- The hose connection of a bath circulator: customers screw their own M16 × 1 fittings onto it. Each machine has a supply and a return port, so 4,000 a year.
- Datum: the end where the pipe enters, on the axis; lengths outward in mm.
- Pipe: 316 stainless, 12.7 outside, 10.9 inside, entering by 6.
- A 304 bracket's arm lies flat beside it, 8.73 from the axis, and ends at 8. Pipe, arm and this part are furnace-brazed together.
- The mating fitting has a female thread, engaged over 8, and a cone that narrows by 2 in radius over 3 of length. The cone is 12 across at this part's mouth.
- A hose pulls sideways with 10 N, 24 beyond the mouth. Tightening must not twist the pipe.
- Water or glycol, −10 to 100 °C, up to 330 mbar.

Whoever tightens a fitting here also tries to twist the pipe behind it. I therefore start from hexagon bar, 17.46 mm across flats. One flat lies on the bracket's arm along 8 mm and is brazed there, so the bracket takes the torque.

The material is 316, like the pipe: it suits hot glycol and the brazing furnace.

A socket 12.8 mm wide and 6 mm deep takes the pipe with 0.05 mm all round for the filler. Beyond it the bore is 10 mm, close to the pipe's own, so flow is hardly throttled.

The M16 × 1 thread is 10 mm long and ends at a relief 14.4 mm across, where the threading tool runs out. The mouth, at 20 mm, has a cone seat with the fitting's slope. Metal seals on metal there, without a washer to lose. Thread and seat are cut in one chucking and so run true to each other.

The hose's 10 N × 36 mm gives under 2 MPa at the relief.

The model, in OpenSCAD:

```openscad
// Port nipple. M16 x 1 with a cone seat, the usual connection of laboratory circulators.

$fn = 96;
eps = 0.01;

SOCKET = 6; // depth of a brazed joint
PORT_AF = 17.462;
PORT_THREAD = 16;
PORT_HEX_L = 8;
PORT_L = 20;
PORT_BORE = 10;
PORT_RELIEF = [PORT_THREAD / 2 - 0.8, PORT_HEX_L + 2];
PORT_NOSE = [[PORT_THREAD / 2 - 0.7, PORT_L], [PORT_THREAD / 2, PORT_L - 0.7], [PORT_THREAD / 2, PORT_RELIEF[1]]];
PORT_SEAT = [[6, PORT_L], [PORT_BORE / 2, PORT_L - 1.5]];
PORT_SOCKET = [[6.7, 0], [6.4, 0.3], [6.4, SOCKET], [PORT_BORE / 2, SOCKET]];

// Revolves a profile of [radius, z] about z.
module turned(points) {
    rotate_extrude() polygon(points);
}

// A hexagon with chamfered corners.
module hexagon(flats, z0, z1) {
    corner = flats / sqrt(3);
    chamfer = (corner - flats / 2) * 0.6;
    intersection() {
        translate([0, 0, z0]) cylinder(r = corner, h = z1 - z0, $fn = 6);
        turned([
            [0, z0],
            [flats / 2 - 0.1, z0],
            [corner + 0.1, z0 + chamfer],
            [corner + 0.1, z1 - chamfer],
            [flats / 2 - 0.1, z1],
            [0, z1]
        ]);
    }
}

difference() {
    union() {
        hexagon(PORT_AF, 0, PORT_HEX_L);
        // threaded nose with its relief groove
        turned(concat(
            [[0, PORT_L]],
            PORT_NOSE,
            [PORT_RELIEF, [PORT_RELIEF[0], PORT_HEX_L - eps], [0, PORT_HEX_L - eps]]
        ));
    }
    // socket, bore and cone seat
    turned(concat(
        [[0, -eps], [PORT_SOCKET[0][0], -eps]],
        PORT_SOCKET,
        [PORT_SEAT[1], PORT_SEAT[0]],
        [[PORT_SEAT[0][0], PORT_L + eps], [0, PORT_L + eps]]
    ));
}
```
